The rear axle of our solar toy car needs its driven gear, 50,000 a year. The motor runs at 4,000 rpm and the axle should turn at about 730.

The mating pinion has 8 teeth of module 0.5, 20° pressure angle, profile shift +0.3, 5.3 mm tip and 2.7 mm root diameter. It is of acetal, and its flanks are relieved by up to 0.1 mm below the base circle, for the gear's tips. A pupil sets the centres by hand at 13.3 mm, give or take 0.15.

Take the outer face of the axle's steel support as zero, outward positive. The pinion spans -1.25 to +3.75 mm. A wheel's hub, 5.2 mm across, begins at 4.85 mm. The gear also locates the axle between these two, with 0.25 mm of play at the support, and passes on a 30 N knock from the wheel. Its teeth must not touch the support.

The axle is a plain rod of 1.99 to 2.02 mm, 15 mm above the floor, and 3 mm must stay clear. The gear goes on by hand and carries 0.47 mN m.

4,000 to 730 rpm asks for 5.5:1, so 44 teeth. Acetal runs dry against the pinion and moulds cleanly at this size.

Hand-set centres need tolerant teeth. They are 1.4 mm deep, longer than standard, and shifted by -0.3 to match the pinion. The 23.2 mm tip diameter leaves 3.4 mm over the floor. The teeth are 1.8 mm wide, well inside the pinion's length, so the axle may float.

The hub makes the gear 4.6 mm long, which fills the space from support to wheel, and a knock passes straight through. A boss 0.3 mm proud takes the thrust and holds the teeth off the support.

The bore slides at 2.04 mm and grips at 1.95 only over the last 1.2 mm, at the hub's end, to limit the force that a pupil needs. The grip's limits are 1.915 and 1.98 mm, so even the thinnest axle is held, by 0.01 mm. The web has four 2.2 mm holes.

The model, in CadQuery:

```python
"""Spur gear. z = 0 is the thrust boss's face, 0.25 mm outward of the support's face; +z points outward, to the wheel."""

from math import acos, cos, pi, radians, sin, tan
import cadquery as cq

DRAFT, LEAD_IN = 1.0, 0.3  # on the mouldings
AXLE_D = 2.0
AXLE_L = 60.0
GRIP_D = AXLE_D - 0.05
ACETAL_GRIP_L = 1.2  # the gripping land is short, as acetal is stiff
GUIDE_PLAY, GUIDE_STEP = 0.04, 0.2  # the rest of the bore slides, and keeps the gear square
GUIDE_D = AXLE_D + GUIDE_PLAY
END_PLAY = 0.5  # the axle's whole sideways play, half of it at this support
ROOT_R = 0.5
HUB_L = 9.4
SCREW_SPAN = 24.5
FOOT_OUT = 3.5
MODULE, PRESSURE_ANGLE, ROOT_ROUND = 0.5, 20.0, 0.2
PROFILE_SHIFT = 0.3  # outward on the pinion, inward on the gear
GEAR_TEETH, GEAR_D, GEAR_ROOT_D, GEAR_W = 44, 23.2, 20.4, 1.8
GEAR_HUB_D, THRUST_L = 5.5, 0.3  # the thrust boss keeps the teeth off the support
GEAR_HOLES, GEAR_HOLE_D, GEAR_HOLE_PCD = 4, 2.2, 11.0
COLLAR_X = SCREW_SPAN / 2 + FOOT_OUT + END_PLAY / 2
WHEEL_X = AXLE_L / 2
GEAR_L = WHEEL_X - HUB_L - COLLAR_X  # the gear's hub reaches to the wheel's
SLOPE = tan(radians(DRAFT))


def polar(r, angle):
    return (r * cos(angle), r * sin(angle))


def toothed(workplane, teeth, tip_d, root_d, shift):
    """The outline of an involute spur gear, with round roots and a tooth on +x."""
    alpha, pitch_r = radians(PRESSURE_ANGLE), MODULE * teeth / 2
    base_r, root_r, tip_r = pitch_r * cos(alpha), root_d / 2, tip_d / 2
    foot_r = root_r + ROOT_ROUND
    start_r = max(base_r, foot_r)

    def half_angle(r):
        a = acos(min(base_r / r, 1))
        return (pi / 2 + 2 * shift * tan(alpha)) / teeth + tan(alpha) - alpha - (tan(a) - a)

    radii = [start_r + (tip_r - start_r) * (k / 4) ** 1.5 for k in range(5)]
    foot, step = half_angle(start_r), 2 * pi / teeth
    outline = workplane.moveTo(*polar(start_r, -foot))
    for at in (k * step for k in range(teeth)):
        rising = [polar(r, at - half_angle(r)) for r in radii]
        falling = [polar(r, at + half_angle(r)) for r in reversed(radii)]
        outline = (
            outline.spline(rising[1:], includeCurrent=True)
            .threePointArc(polar(tip_r, at), falling[0])
            .spline(falling[1:], includeCurrent=True)
            .threePointArc(polar(root_r, at + step / 2), polar(start_r, at + step - foot))
        )
    return outline.close()


gear = (
    toothed(cq.Workplane("XY", origin=(0, 0, THRUST_L)), GEAR_TEETH, GEAR_D, GEAR_ROOT_D, -PROFILE_SHIFT)
    .polarArray(GEAR_HOLE_PCD / 2, 0, 360, GEAR_HOLES)
    .circle(GEAR_HOLE_D / 2)
    .extrude(GEAR_W)
)

hub = (
    cq.Workplane("XZ")
    .polyline([
        (0, 0),
        (GEAR_HUB_D / 2 - THRUST_L * SLOPE, 0),
        (GEAR_HUB_D / 2, THRUST_L),
        (GEAR_HUB_D / 2 - (GEAR_L - THRUST_L) * SLOPE, GEAR_L),
        (0, GEAR_L),
    ])
    .close()
    .revolve(360, (0, 0), (0, 1))
)
gear = (
    gear.union(hub)
    .edges("%CIRCLE")
    .filter(lambda e: abs(e.radius() - (GEAR_HUB_D / 2 - GEAR_W * SLOPE)) < 1e-4)
    .fillet(ROOT_R)
)

# The axle enters at the thrust boss, and is gripped at the hub's end
bore = (
    cq.Workplane("XZ")
    .polyline([
        (0, 0),
        (GUIDE_D / 2 + LEAD_IN, 0),
        (GUIDE_D / 2, LEAD_IN),
        (GUIDE_D / 2, GEAR_L - ACETAL_GRIP_L - GUIDE_STEP),
        (GRIP_D / 2, GEAR_L - ACETAL_GRIP_L),
        (GRIP_D / 2, GEAR_L),
        (0, GEAR_L),
    ])
    .close()
    .revolve(360, (0, 0), (0, 1))
)

result = gear.cut(bore)
```
